This insulation lies on the back of a 406 × 508 mm heated platen that runs at up to 200 °C, and keeps its sheet-steel cover cooler. The platen's back has 10 mm wide ribs, and the cover's underside is 5.5 mm above their crests. From the platen's centre, these must pass through: a 36 mm washer at the middle; four 10 mm screws at 54 mm each way; four 12 mm ceramic spacers at 187 mm to the sides and 235 mm to front and rear; and wiring through a 60 × 76 mm opening centred 96 mm right and 200 mm back. The cover leaves about 4 mm round the platen's edge. It is fitted by hand, with no fasteners of its own, and 300 are made a year.

The temperature rules out ordinary felt and foam, so this is mineral-fibre felt rated for 500 °C. It is 10 mm thick in a 5.5 mm gap: the ribs press 4.5 mm into it, which holds it without glue, and between the ribs it spans pockets of still air.

It covers the full 406 × 508 mm. The middle hole is 45 mm and the screw holes are 12 mm, so soft edges do not drag on moving parts. Holes for the corner spacers would leave webs of only about 10 mm, which tear in handling, so each corner has an open 30 mm notch instead. Inner corners are rounded to 8 mm for the same reason.

One steel-rule die blanks the outline and pierces all openings in a stroke. Such a die is cheap enough for 300 a year.

CAD program (CadQuery, mm):

```python
"""Blanket."""

import cadquery as cq

PLATEN_W = 406
PLATEN_D = 508
BOSS_AT = 54
COVER_HOLE = 50
BOX_X = 96
BOX_Y = 200
BOX_W = 82
BOX_D = 66
SHOULDER_D = 10


def corners(x, y):
    return [(i * x, j * y) for j in (-1, 1) for i in (-1, 1)]


BLANKET_T, BLANKET_R, BLANKET_NOTCH, BOX_WINDOW = 10, 8, 30, (BOX_D - 6, BOX_W - 6)  # the ribs press into the blanket
BLANKET_HOLES = [(COVER_HOLE - 5, (0, 0))] + [(SHOULDER_D + 2, boss) for boss in corners(BOSS_AT, BOSS_AT)]

notches = (
    cq.Workplane("XY")
    .pushPoints(corners(PLATEN_W / 2, PLATEN_D / 2))
    .rect(2 * BLANKET_NOTCH, 2 * BLANKET_NOTCH)
    .extrude(BLANKET_T)
    .edges("|Z")
    .fillet(BLANKET_R)
)
window = (
    cq.Workplane("XY")
    .center(BOX_X, BOX_Y)
    .rect(*BOX_WINDOW)
    .extrude(BLANKET_T)
    .edges("|Z")
    .fillet(BLANKET_R)
)

blanket = cq.Workplane("XY").rect(PLATEN_W, PLATEN_D).extrude(BLANKET_T)
for d, point in BLANKET_HOLES:
    blanket = blanket.cut(cq.Workplane("XY").center(*point).circle(d / 2).extrude(BLANKET_T))

result = blanket.cut(notches).cut(window)
```
